- A lever pushes this stem into a levelling valve to let air into a platform's springs. When the lever backs off, the springs vent through the stem.
- Datum: the valve's front face. The bore is 6 mm H7, 21 mm deep. The inlet seat, a 4.2 mm opening, lies 24 mm in; a poppet with a flat rubber face shuts it from behind.
- Ducts in the bore's wall: outlet, 1.5 mm wide, 20 mm in; exhaust, 0.8 mm wide, 9 mm in. Only the stem may connect them.
- Two O-rings, 4.2 x 1, do the sealing.
- With the platform down, the lever's flat toe stands 11 mm out and the inlet must be 0.43 mm open. At full rise the toe is 0.86 mm further out and tilted by 3.5°.
- A spring, 8.2 mm outside and 6.6 mm inside, pushes outward from the front face. It is 8 mm long with the platform down.
- Dry air, 0.7 MPa.
- 900 a year.

One hollow stem can work both seats: its tip lifts the poppet to fill, and uncovers its own bore to vent. I turn it from 303 stainless, which machines well and needs no plating on the sliding fit.

- **Length, 35.4 mm:** from the toe, 11 mm out, to 0.43 mm beyond the seat.
- **Nose, 3 mm wide and 5.7 mm long:** air passes round it through the 4.2 mm seat. Its shoulder stops 0.5 mm short of the outlet duct.
- **Bore, 1.5 mm:** it leaves a narrow ring at the tip, which seals on the rubber. A 1.3 mm cross hole leads into a waist 6 mm long, so the exhaust duct stays connected while the stem moves.
- **O-ring grooves:** one on each side of the waist. At 4.35 mm diameter they leave 0.825 mm for the 1 mm cord.
- **Body, 5.95 mm:** 0.05 mm of play in the bore.
- **Head, 9 mm:** it holds the spring. Its end is a blunt cone, so the tilting toe presses close to the axis.

CAD program (CadQuery, mm):

```python
"""Valve stem. The tip is the exhaust seat. Its bore leads to the gallery between the two O-rings.

z = 0 is the tip, 24.43 inside the valve's front face with the platform down; z points out, to the lever.
"""

import cadquery as cq

STROKE = 6
AXIS_Z = 8
SEAT_X = -24
DUCT_D = 1.5
PIVOT_X = 14
PIVOT_Z = 22
LEVER_T = 6
ARM = 98
OPEN = round(STROKE / 2 * (PIVOT_Z - AXIS_Z) / ARM, 2)  # the inlet's opening with the top down; it shuts at half stroke
STEM_D, NOSE_D, NOSE_L, HEAD_D, HEAD_H = 5.95, 3, 5.7, 9, 3
GROOVES, GROOVE_D, GROOVE_W, GALLERY_Z, GALLERY_W, CROSS_D = (7.8, 19.1), 4.35, 1.4, 14.2, 6, 1.3
STEM_X = SEAT_X - OPEN
STEM_L = PIVOT_X - LEVER_T / 2 - HEAD_H - STEM_X
STEM = [(NOSE_D / 2 - 0.1, 0), (NOSE_D / 2, 0.1), (NOSE_D / 2, NOSE_L), (STEM_D / 2 - 0.3, NOSE_L), (STEM_D / 2, NOSE_L + 0.3),
        (STEM_D / 2, STEM_L), (HEAD_D / 2, STEM_L), (HEAD_D / 2, STEM_L + HEAD_H / 2), (0.5, STEM_L + HEAD_H)]


def ring(d, t, bore, z):
    return cq.Workplane("XY", origin=(0, 0, z)).circle(d / 2).circle(bore / 2).extrude(t)


stem = (
    cq.Workplane("XZ")
    .polyline([(0, STEM[0][1]), *STEM, (0, STEM[-1][1])])
    .close()
    .revolve(360, (0, 0, 0), (0, 1, 0))
)
for z, w in [(z, GROOVE_W) for z in GROOVES] + [(GALLERY_Z - GALLERY_W / 2, GALLERY_W)]:
    stem = stem.cut(ring(HEAD_D, w, GROOVE_D, z))

duct = cq.Workplane("XY").circle(DUCT_D / 2).extrude(GALLERY_Z + 1)
cross = cq.Workplane("YZ", origin=(0, 0, GALLERY_Z)).circle(CROSS_D / 2).extrude(STEM_D, both=True)

result = stem.cut(duct).cut(cross)
```
